- Job: consumable cathode of a two-inch magnetron gun; it coats wafers with iron and magnesium atoms in equal numbers.
- Datum: centre of the gun's flat copper seat, z = 0, with z towards the plasma.
- Seat wall: 51.0 to 51.8 mm diameter; it centres the part.
- Clamp ring: concentric with the seat, bore 44.8 to 47.8 mm, presses on the front at any height from z = 3 to 7 mm.
- Earthed shield: 1.5 to 3 mm beyond the front.
- Magnets: 2,000 gauss at z = 0, poles 20 mm apart; 150 gauss needed at the front.
- Heat: 250 W at 500 V, on a ring of 18 to 34 mm diameter, leaving through 0.1 mm of paste at z = 0.
- Life: 8 hours at full power, losing about 1 g an hour; only a fifth of the metal is usable.
- Environment: argon plasma, vacuum of 2e-7 mbar, 130 °C.
- Quantity: 200 a year.

Eight hours at 1 g an hour, with a fifth usable, calls for about 40 g. A plain disc of 50.8 × 6.35 mm gives 47 g at 3.69 g/cm³.

Iron and magnesium can't be cast together, because magnesium boils before iron melts. I hot press mixed powders, 69.7 % iron by weight. Iron then fills only a third of the volume, in separate grains, so the magnets' field can reach the front; that needs measuring. Pressing to 97 % density shuts the pores against gas.

The blank is turned dry all over. At 50.8 ± 0.1 mm it enters the 51.0 mm seat, and pushed to one side of the 51.8 mm seat it still has 0.5 mm of flat under the widest ring. Chamfers of 0.4 mm remove burrs that could arc under the ring or lift the disc, and are small enough to keep that flat. The rear is plain and flat within 0.04 mm, so the paste fills the whole joint.

The part in build123d (millimetres):

```python
"""Target disc. The cooled rear face lies at z = 0, the sputtering face at z = TARGET_T."""

from build123d import *

TARGET_D = 50.8  # rim: standard target 50.8, for a gun seat of 51.0 to 51.8
TARGET_T = 6.35  # standard quarter-inch thickness, between seat and clamp ring
EDGE_BREAK = 0.4  # 45 degree chamfers, so that no burr arcs or lifts the disc off its seat

with BuildPart() as disc:
    with BuildSketch():  # plain, flat rear face
        Circle(TARGET_D / 2)
    extrude(amount=TARGET_T)
    chamfer(disc.edges().filter_by(GeomType.CIRCLE), EDGE_BREAK)

result = disc.part
```
